Background: an air cylinder that presses glue cartridges is gripped round its barrel by a two-piece clamp. This is the half that joins it to an adjustable slide. 300 a year.

Datum: barrel axis; x across, y toward the slide, in mm.

- Barrel: 44 diameter, aluminium, bare for 42 one way and 57 the other from the clamp's middle.
- Slide: flat face at y 29. Two M4 screws come through it at x ±15, on the clamp's middle, and reach 6 into this part.
- Other half: meets this one at y 0, with M4 screws at x ±27 that reach to y 10. It must be able to close on the barrel.
- Load: a hand push of 100 N along the barrel must not shift it.

Grip comes from squeezing, so the halves must not touch. This one stops at y 0.5, half of a 1 mm gap. To hold 100 N at a friction of 0.15, the halves need 100 / (2 × 0.15) = 333 N between them, or 170 N a screw, which an M4 gives easily.

It is a 6061-T6 block, 64 wide and 14 along the barrel, milled from plate with the half bore cut through. Behind the barrel 7 mm of metal remains.

The pinch threads at x ±27 are 11 deep and have 3 mm of wall on either side, toward the bore and the outer face. The slide's screws enter at x ±15, where the bore curves away and the block is 12.9 thick, so their 7.6 mm threads end before reaching it.

The model, in build123d:

```python
"""Clamp base."""

import math
from functools import cache
from build123d import *

ARM_HALF = 32
FEED_RISE = 30
CLAMP_BOLTS = 15
CLAMP_B = 14
CLAMP_GAP = 1
CLAMP_SCREW = 27
RUNNER_T = 6
RUNNER_SUNK = 5
RUNNER_FACE = FEED_RISE + RUNNER_SUNK - RUNNER_T
BARREL_D = 44
UP, DOWN, RIGHT, LEFT, BACK, FRONT = (Vector(*v) for v in ((0, 0, 1), (0, 0, -1), (1, 0, 0), (-1, 0, 0), (0, 1, 0), (0, -1, 0)))
ORIGIN = (0, 0, 0)
CUT = Mode.SUBTRACT
PITCH = {3: 0.5, 4: 0.7, 5: 0.8, 6: 1, 8: 1.25}
POINT = 0.5 / math.tan(math.radians(59))  # a twist drill's point, in diameters


def at(point, way=UP):
    """A place whose z points that way."""
    way = Vector(way)
    return Location(Plane(Vector(*point), x_dir=BACK if abs(way.X) > 0.99 else RIGHT - way * way.X, z_dir=way))


def grid(along, across, z=0, centre=(0, 0)):
    """The corners of a rectangle of holes."""
    return [(centre[0] + x, centre[1] + y, z) for x in sorted({-along / 2, along / 2}) for y in sorted({-across / 2, across / 2})]


def turned(profile, points=(ORIGIN,), way=UP, mode=Mode.ADD):
    """Revolves a profile of (radius, height) about each point."""
    with BuildSketch(Plane.XZ) as half:
        Polygon(*profile, align=None)
    with Locations(*[at(p, way) for p in points]):
        add(revolve(half.sketch, Axis.Z, mode=Mode.PRIVATE), mode=mode)


def tap(points, way, m, depth):
    """A blind thread; its core hole runs three pitches further."""
    core, deep = m - PITCH[m], depth + 3 * PITCH[m]
    turned([(0, 0), (m / 2, 0), (m / 2, depth), (core / 2, depth), (core / 2, deep), (0, deep + POINT * core)], points, way, CUT)


def strip(x0, x1, y0, y1, mode=Mode.ADD):
    """A rectangle in a sketch, by its edges."""
    with Locations((min(x0, x1), min(y0, y1))):
        Rectangle(abs(x1 - x0), abs(y1 - y0), align=Align.MIN, mode=mode)


@cache
def make_clamp_base():
    """About the barrel's axis; y toward the slide."""
    with BuildPart() as clamp:
        with BuildSketch():
            strip(-ARM_HALF, ARM_HALF, CLAMP_GAP / 2, RUNNER_FACE)
            Circle(BARREL_D / 2, mode=CUT)
        extrude(amount=CLAMP_B / 2, both=True)
        tap(grid(2 * CLAMP_SCREW, 0, 0, (0, CLAMP_GAP / 2)), BACK, 4, 11)
        tap(grid(2 * CLAMP_BOLTS, 0, 0, (0, RUNNER_FACE)), FRONT, 4, 7.6)
    return clamp.part


result = make_clamp_base()
```
